- Outside half of a toy robot's left boot. The toy stands on it, and the knee turns in it.
- Datum: floor under the knee axis, in the plane where the halves meet. x outward, y back, z up.
- Thigh: disc 10.8 × 4.4 mm, bore 4.2, centred at x 0, z 19. Its 3.8 mm stem swings 64° forward and 70° back.
- Rubber ring 6 × 1.5 presses on the disc's outer face, squeezed by 0.36.
- Inner half: sole outline y −16.6 to 12.7, 19 wide with this half. Cheek at x −2.2, with a socket 3.93 across and 0.9 deep on the knee axis. At y −1.5, z 4.8: a slot 3.68 wide, 1.2 deep.
- Screws 2 × 8 come through both, heads seated at x −4.2 and −2.6.
- Loads: 0.34 N m at either end of the swing; toy's weight 1.3 N.
- Whole boot at least 18 g.
- 200,000 a year, indoors.

The weight settles the material. A solid block round the whole boot, 29 × 19 × 26 mm, would weigh only 15 g in ABS. Zinc passes 18 g with a hollow foot, and die casting suits the volume.

The foot's wall is 1.5 mm and the sole 1.7 mm. Round the disc the wall thins to 1 mm, and outside the ring groove to 0.9 mm, which zinc still fills. All inner features face the parting plane, so the half needs no slides.

The knee pivot is cast on, 3.85 mm at its tip. It reaches x −3.1 and bottoms in the inner half's socket, so the screw clamps metal on metal and never the disc. A 3.6 mm spigot at the foot screw enters the slot and stops the halves turning about the pivot. Both are cored at 1.85 mm for the screws.

The disc's recess is 2.3 mm deep, 0.1 clear of the disc. Its ring groove is floored at x 3.34, which leaves the 1.5 mm ring 1.14 mm. The recess opens upward between two sloped ends that stop the stem.

The part in FreeCAD (millimetres):

```python
"""Left outer boot."""

import math
import FreeCAD as App
import Part
from FreeCAD import Vector

KNEE_Z = 19
KNEE_RANGE = (-64, 70)
PLAY = 0.1
LEAD_IN = 0.3
ZINC_PILOT = 1.85  # cored; zinc takes a shallower thread than ABS
BOSS_D, SPIGOT_D, SPIGOT = 4.4, 3.6, 1.2
SQUEEZE = 0.24
KNEE_RING = (6, 1.5)
ZINC_WALL = 1.5
HIP_STEM = 3.8
DISC_D, DISC_T, KNEE_PIN, KNEE_SOCKET = 10.8, 4.4, 4, 0.9
KNEE_SIDE = [(6.75, -0.5), (6.6, 2.7, 1.8), (4.4, 4.9, 1), (3.6, 5.1), (3.5, 5.5), (3, 5.55), (2.9, 6.2, 0.3), (0, 6.2)]  # radius, x
SOLE_TOE, SOLE_HEEL, SOLE_W, SOLE_H, SOLE_EDGE, SOLE_RIM = -16.6, 12.7, 19, 2.2, 0.4, 0.7
FOOT_ROWS = [  # z, toe, heel, half width, fullness at the toe and at the heel
    (1.2, -15.8, 12, 8.7, 2.9, 5), (3.8, -15.5, 11.8, 8.5, 2.9, 5), (5.7, -14.8, 11.5, 8.3, 2.9, 4.8), (6.9, -12.6, 11.2, 8.1, 2.9, 4.5),
    (9.3, -8, 10.3, 7.6, 2.8, 4), (11.8, -4.3, 8.8, 6.5, 2.6, 3.2), (13.4, -2.6, 6.6, 4.8, 2.4, 2.5), (14.4, -1.5, 3, 2, 2, 2)]
INSTEP_TOE, INSTEP_SLOPE, INSTEP_L, INSTEP_W = (-13.9, 6.7), 30, 12.5, 8.6
GRILLE_W, GRILLE_FROM, GRILLE_PITCH, GRILLE_BARS = 3.8, 1.6, 1.05, 8
SIDE_PANEL, SIDE_PANEL_H = [(-11.5, 2), (-9.5, 5.2, 5), (0, 9.6, 8), (5, 10.9, 3), (9, 8.6, 3), (9.8, 2)], 0.4  # y, z, corner
HEEL_DISC_Y, HEEL_DISC_Z, HEEL_DISC_R, HEEL_DISC_X = 4.7, 6.3, 3.3, 9.5
FOOT_SCREW_Y, FOOT_SCREW_Z = -1.5, 4.8
X, Y, Z = Vector(1, 0, 0), Vector(0, 1, 0), Vector(0, 0, 1)


def tan(degrees):
    return math.tan(math.radians(degrees))


def polar(radius, degrees):
    return radius * math.cos(math.radians(degrees)), radius * math.sin(math.radians(degrees))


def outline(corners, at, across=Y, up=Z):
    """A polygon; a third number rounds that corner."""
    points = [at + across * c[0] + up * c[1] for c in corners]
    bends = []
    for k, corner in enumerate(corners):
        p = points[k]
        if len(corner) > 2:
            radius = corner[2]
            back = (points[k - 1] - p).normalize()
            ahead = (points[(k + 1) % len(points)] - p).normalize()
            half = back.getAngle(ahead) / 2
            reach = radius / math.tan(half)
            middle = p + (back + ahead).normalize() * (radius / math.sin(half) - radius)
            bends.append([p + back * reach, middle, p + ahead * reach])
        else:
            bends.append([p])
    edges = []
    for a, b in zip(bends, bends[1:] + bends[:1]):
        if len(a) > 1:
            edges.append(Part.Arc(*a).toShape())
        edges.append(Part.LineSegment(a[-1], b[0]).toShape())
    return Part.Face(Part.Wire(edges))


def turned(profile, at):
    """A profile of (radius, x) revolved about the line along x through a point."""
    return outline(profile, at, Z, X).revolve(at, X, 360)


def pin(diameter, start, end, at, draft=1.0):
    """A round boss or core pin along x, which narrows from start to end."""
    return turned([(0, start), (diameter / 2, start), (diameter / 2 - abs(end - start) * tan(draft), end), (0, end)], at)


def peg(diameter, root, tip, at, draft=1.0):
    """A pin of that diameter at its tip, which is chamfered."""
    r, lead = diameter / 2, math.copysign(LEAD_IN, tip - root)
    return turned([(0, root), (r + abs(tip - root) * tan(draft), root), (r + LEAD_IN * tan(draft), tip - lead), (r - LEAD_IN * 0.7, tip), (0, tip)], at)


def gland(ring):
    """The height to which an O-ring is squeezed."""
    return ring[1] * (1 - SQUEEZE)


def block(y0, y1, z0, z1, at, depth, draft):
    """A block along x, which narrows by the draft on all four sides."""
    g = depth * tan(draft)
    wedge = Part.makeWedge(z0, 0, y0, y0 + g, z0 + g, z1, depth, y1, y1 - g, z1 - g)
    wedge.Placement = App.Placement(at, App.Rotation(Z, X, Y))
    return wedge


def spline(points, first, last):
    """A smooth cubic through points at even parameters, with the given derivative at each end."""
    n = len(points) - 1
    slopes, factors = [first], [0]
    for k in range(1, n):
        factors.append(1 / (4 - factors[-1]))
        slopes.append(((points[k + 1] - points[k - 1]) * 3 - slopes[-1]) * factors[-1])
    slopes.append(last)
    for k in range(n - 1, 0, -1):
        slopes[k] = slopes[k] - slopes[k + 1] * factors[k]
    third = 1 / 3
    poles = [points[0], points[0] + first * third]
    for k in range(1, n):
        poles.append((points[k] - slopes[k] * third) * 2 - points[k - 1] - slopes[k - 1] * third)
    poles += [points[n] - last * third, points[n]]
    curve = Part.BSplineCurve()
    curve.buildFromPolesMultsKnots(poles, [4] + [1] * (n - 1) + [4], [float(k) for k in range(n + 1)], False, 3)
    return curve.toShape()


def section(past, level, u0, u1, bulge, full0, full1):
    """Half a rounded section from u0 to u1 (fullness 2: an ellipse, 5: nearly square), which leans in from a little past the parting."""
    half, high = (u1 - u0) / 2, bulge + past
    inward = min(tan(2) * high, half / 2)
    fine = []
    for k in range(201):
        c, s = polar(1, 180 * k / 200)
        fullness = full1 if c > 0 else full0
        rise = abs(s) ** (2 / fullness) if 0 < k < 200 else 0
        u = u0 + half + (half - inward * rise) * math.copysign(abs(c) ** (2 / fullness), c)
        fine.append(Vector(high * rise - past, u, level))
    run = [0]
    for a, b in zip(fine, fine[1:]):
        run.append(run[-1] + (b - a).Length)
    points = [fine[0]]
    for k in range(1, 12):
        s = run[-1] * k / 12
        i = max(j for j, r in enumerate(run) if r <= s)
        points.append(fine[i] + (fine[i + 1] - fine[i]) * ((s - run[i]) / (run[i + 1] - run[i])))
    points.append(fine[-1])
    first, last = (Vector(way * high, -inward, 0).normalize() * (run[-1] / 12) for way in (1, -1))
    return Part.Wire([spline(points, first, last), Part.LineSegment(fine[-1], fine[0]).toShape()])


def even(rows, count):
    """Rows at even steps, on curves through the given ones that never overshoot them."""
    steps = [math.hypot(b[0] - a[0], max(abs(v - u) for u, v in zip(a[1:4], b[1:4]))) for a, b in zip(rows, rows[1:])]
    rates = [[(v - u) / h for u, v in zip(a, b)] for a, b, h in zip(rows, rows[1:], steps)]
    slopes = [rates[0], *([2 * p * q / (p + q) if p * q > 0 else 0 for p, q in zip(a, b)] for a, b in zip(rates, rates[1:])), rates[-1]]
    out = []
    for i in range(count):
        s, k = i * sum(steps) / (count - 1), 0
        while k < len(steps) - 1 and s > steps[k]:
            s, k = s - steps[k], k + 1
        t, h = s / steps[k], steps[k]
        out.append([(1 + 2 * t) * (1 - t) ** 2 * a + t * (1 - t) ** 2 * h * p + t * t * (3 - 2 * t) * b + t * t * (t - 1) * h * q
                    for a, b, p, q in zip(rows[k], rows[k + 1], slopes[k], slopes[k + 1])])
    return out


def inset(rows, wall):
    """The rows moved in by a wall's thickness."""
    out = []
    for k, row in enumerate(rows):
        a, b = rows[max(k - 1, 0)], rows[min(k + 1, len(rows) - 1)]
        signs = (-1, 1, 1)
        slopes = [sign * (b[i] - a[i]) / (b[0] - a[0]) for i, sign in enumerate(signs, 1)]
        shift = wall * sum(s / math.hypot(1, s) for s in slopes) / 3
        sizes = [row[i] - sign * (wall * math.hypot(1, s) - s * shift) for (i, sign), s in zip(enumerate(signs, 1), slopes)]
        out.append((row[0] + shift, *sizes, *row[4:]))
    return out


def lofted(rows, wall=0.0, count=17):
    """Half of a smooth body through rows of (level, u0, u1, bulge, fullness at each end); with wall, the room inside it."""
    rows = even(inset(rows, wall) if wall else rows, count)
    return Part.makeLoft([section(0.8 if wall else 0.4, *row) for row in rows], True, False, False, 8)


def foot_skin(wall=0.0):
    return lofted(FOOT_ROWS[:-1] if wall else FOOT_ROWS, wall)


def sole():
    """Half of it, with the fullness of the foot's lowest row."""
    plate = Part.Face(section(0.4, 0, SOLE_TOE, SOLE_HEEL, SOLE_W / 2, *FOOT_ROWS[0][4:])).extrude(Z * SOLE_H)
    for level, radius in ((0, SOLE_EDGE), (SOLE_H, SOLE_RIM)):
        rim = [e for e in plate.Edges if abs(e.CenterOfMass.z - level) < 1e-5 and isinstance(e.Curve, Part.BSplineCurve)]
        plate = plate.makeFillet(radius, rim)
    return plate


def knee_slot(relief=0):
    """Each end lies along the thigh's stem at that end of its range."""
    def end(angle):
        up, out = polar(1, abs(angle))
        inner, outer = ((y * up - HIP_STEM / 2) / out for y in (4, 6.8))
        return [(math.copysign(y, angle), z) for y, z in ((4, inner), (6.8, outer), (9, outer), (9, 9))]

    at, depth = Vector(-1, 0, KNEE_Z), 1 + DISC_T / 2 + relief
    sweep = outline(end(KNEE_RANGE[1]) + end(KNEE_RANGE[0])[::-1], at).extrude(X * depth)
    return Part.makeCylinder(DISC_D / 2 + 0.2, depth, at, X).fuse(sweep).removeSplitter()


def knee_gland():
    inner, floor = KNEE_RING[0] / 2 - PLAY, DISC_T / 2 + gland(KNEE_RING)
    outer = inner + 1.3 * KNEE_RING[1]
    return turned([(inner - 0.1, 1), (outer + 0.1, 1), (outer, floor, 0.3), (inner, floor, 0.3)], Vector(0, 0, KNEE_Z))


def side_panel(skin):
    """The raised quarter on the boot's side."""
    panel = outline(SIDE_PANEL, Vector(3, 0, 0)).extrude(X * 8).common(skin.translated(X * SIDE_PANEL_H))
    edges = [e for f in panel.Faces if isinstance(f.Surface, Part.BSplineSurface) for e in f.Edges]
    return panel.makeFillet(SIDE_PANEL_H - 0.05, edges)


def boot_half():
    """The half on the +x side, about the sole under the knee."""
    knee, screw, cheek = Vector(0, 0, KNEE_Z), Vector(0, FOOT_SCREW_Y, FOOT_SCREW_Z), DISC_T / 2
    pivot = KNEE_PIN - 0.15  # at its tip
    run, rise = polar(1, INSTEP_SLOPE)
    instep, along, over = Vector(0, *INSTEP_TOE), Vector(0, run, rise), Vector(0, -rise, run)
    skin = foot_skin()
    knee_side = turned([(0, -0.5), *KNEE_SIDE], knee)
    parts = [sole(), side_panel(skin), knee_side]
    parts.append(turned([(0, 5), (HEEL_DISC_R + 0.3, 5), (HEEL_DISC_R, HEEL_DISC_X, 0.4), (2.5, HEEL_DISC_X), (2.4, HEEL_DISC_X - 0.3),
                         (1.9, HEEL_DISC_X - 0.3), (1.8, HEEL_DISC_X), (0, HEEL_DISC_X)], Vector(0, HEEL_DISC_Y, HEEL_DISC_Z)))
    parts.append(outline([(-0.5, -2), (INSTEP_W / 2 + 1.2, -2), (INSTEP_W / 2 - 0.3, -0.2, 1.2), (-0.5, 0)],
                         instep, X, over).extrude(along * INSTEP_L))
    for k in range(GRILLE_BARS):
        bar = instep + along * (GRILLE_FROM + k * GRILLE_PITCH) - over * 0.1
        parts.append(turned([(0, -0.5), (0.38, -0.5), (0.34, GRILLE_W / 2), (0, GRILLE_W / 2)], bar))
    for angle in (45, 135, 225, 315):  # four rivet heads round the knee
        rivet = Part.makeCylinder(0.8, 2.5, knee + Vector(2.5, *polar(5, angle)), X)
        parts.append(rivet.common(knee_side.translated(X * 0.3)))
    half = skin
    for part in parts:
        half = half.fuse(part).removeSplitter()

    half = half.cut(Part.makeBox(200, 200, 200, Vector(-200, -100, -100)))
    half = half.cut(foot_skin(ZINC_WALL).common(block(-20, 20, ZINC_WALL + 0.2, 11.6, Vector(-0.5, 0, 0), 10, 2)))
    half = half.cut(knee_slot(PLAY)).removeSplitter()

    web = block(-0.6, 0.6, -FOOT_SCREW_Z + 1, 0, screw, 7.6, -1.5)
    boss = pin(BOSS_D, 0, 7.6, screw, -1.5).fuse(web).removeSplitter()
    half = half.fuse(boss.common(foot_skin(ZINC_WALL / 2))).removeSplitter()
    half = half.fuse(peg(SPIGOT_D, 0.5, -SPIGOT, screw)).removeSplitter()
    half = half.cut(pin(ZINC_PILOT, -SPIGOT, 6.3, screw, 0.6))
    half = half.cut(knee_gland())  # its ring presses the thigh's disc onto the other cheek
    half = half.fuse(peg(pivot, cheek + 0.5, -cheek - KNEE_SOCKET, knee, 0.8)).removeSplitter()
    half = half.cut(pin(ZINC_PILOT, -cheek - KNEE_SOCKET, 4.6, knee, 0.6))
    half = half.cut(turned([(1.6, 5.9), (2.1, 5.9), (2.2, 6.5), (1.5, 6.5)], knee))
    return half.removeSplitter()


result = boot_half()
Part.show(result)
```
